What the user holds on a cable machine's strap handle: a soft sleeve over an aluminium tube.

The tube is 28 mm outside, 25 mm inside and 150 mm long. A webbing strap, 20 mm wide, runs through it, comes out at both ends and turns up beside them. The straps' inner faces are 154 mm apart. The strap takes the pull, up to 470 N, so the sleeve only passes it to the palm. It must not creep along the tube or turn on it.

Hands up to 100 mm broad, often sweaty, have to fit between whatever stops them at the ends. The strap should not chafe on a sharp edge. The handles are wiped with disinfectant every day and dropped on the floor. Two for each machine, 400 a year.

Rubber gives a hold to wet hands and survives drops. The shape swells and has collars, so extruded tube won't do; it is compression moulded round a side core that forms the bore.

The bore is 27.16 mm, 3% under the tube, so the sleeve grips by its own stretch. It is 150 mm long, like the tube, and open at both ends for the strap.

The grip is 33 mm thick beside the end collars and swells to 38 mm in a 46 mm long pad under the palm. Four shallow grooves run along the pad. The collars are 42 mm in diameter and stop the hand from sliding onto the strap; 118 mm remain between them for a 100 mm hand. Their outer edges are rounded to 3 mm where the strap passes them. But the strap first turns up at the tube's mouth, and the sleeve, which ends flush with the tube, leaves it there on a bare, square aluminium edge. As drawn, the strap will chafe on that edge under load, so the tube's designer is asked to round the tube's inner edge to 1 mm at both ends, before the strap is threaded through. The tube's 1.5 mm wall has room for that, and the sleeve can stay flush. The thinnest wall is nearly 3 mm, which moulds without thin lips.

CAD program (CadQuery, mm):

```python
"""Grip."""

import cadquery as cq

STRETCH = 0.97
GRIP_L = 150
GRIP_D = 33
GRIP_END_D = 42
GRIP_END_L = 16
GRIP_PAD_L = 46
CORE_D = 28


def grip_body():
    z, end, r, pad = GRIP_L / 2, GRIP_END_D / 2, GRIP_D / 2, GRIP_PAD_L / 2
    shoulder = z - GRIP_END_L + 3
    half = [(0, z), (end, z), (end, shoulder), (r, z - GRIP_END_L), (r + 1.5, pad + 1), (r + 2.5, pad)]
    body = (
        cq.Workplane("XZ")
        .polyline(half + [(x, -y) for x, y in half[::-1]])
        .close()
        .revolve(360, (0, 0, 0), (0, 1, 0))
    )
    body = body.edges().filter(lambda e: abs(abs(e.Center().z) - shoulder) < 0.01).fillet(2)
    body = body.edges().filter(lambda e: abs(abs(e.Center().z) - z) < 0.01).fillet(3)
    slots = cq.Workplane("XY").polarArray(r + 3, 0, 360, 4).box(3, 4, GRIP_PAD_L + 2)
    return body.cut(slots)


core = cq.Workplane("XY").circle(CORE_D * STRETCH / 2).extrude(GRIP_L, both=True)
result = grip_body().cut(core)
```
